A drone's dome shuts over its electronics and has to keep drizzle out. We need the seal under its edge.

Measure from the body's upright axis and from the level shoulder on which the seal lies. The shoulder is flat from radius 151 to 158 mm, between a rising lip inside and a rounded rim outside. The shut dome's edge is 1.3 mm wide, at radius 155.9 to 157.2, and stops 2.6 mm above the shoulder.

At the tail both body and dome are cut flat for a hinge. That plane stands 157.1 mm from the axis at shoulder level and leans inward by 25 degrees; nothing may stick out through it. The dome's edge there runs straight, 154.6 to 155.9 mm from the axis.

One hinge and one thumb screw hold the dome down, so the seal must be soft. Quantity: 200 a year.

With only two holding points, a stiff seal would lift the dome's edge between them, so I use closed sponge. It is cut from self-adhesive sheet, which needs no mould at 200 a year and stays put when the dome opens.

The ring is 4 mm thick. The edge stops at 2.6 mm, so it sinks in by 1.4 mm, or 35%, which leaves room for an uneven rim. It runs from radius 151 to 159, so the dome's edge bears well inside both borders; the outermost millimetre lies over the start of the rim's rounding and carries nothing.

At the tail I cut the ring straight at 155.3 mm from the axis. That is where the leaning hinge plane passes at the sponge's full height of 4 mm, so the uncompressed ring stays behind it. The cost is that only about half of the dome's edge, 0.7 mm, bears along this stretch. It is the first place to look for a leak.

The model, in CadQuery:

```python
"""Dome gasket. Sponge ring on the hull's shoulder, drawn free; the dome's edge sinks a third into it."""

import math
import cadquery as cq

RIM_R = 160
LEAN = 25
SLOPE = math.tan(math.radians(LEAN))
FACET = 2.6
GASKET_R, GASKET_W, GASKET_T = 159, 8, 4

# The tail side is cut flat where the facet, FACET inside the leaning skirt, meets the gasket's top
flat_x = -(RIM_R - SLOPE * GASKET_T - FACET / math.cos(math.radians(LEAN)))

gasket = (
    cq.Workplane("XY")
    .circle(GASKET_R)
    .circle(GASKET_R - GASKET_W)
    .extrude(GASKET_T)
)
beyond_flat = (
    cq.Workplane("YZ", origin=(flat_x, 0, 0))
    .rect(2 * GASKET_R, 4 * GASKET_T)
    .extrude(-GASKET_W)
)

result = gasket.cut(beyond_flat)
```
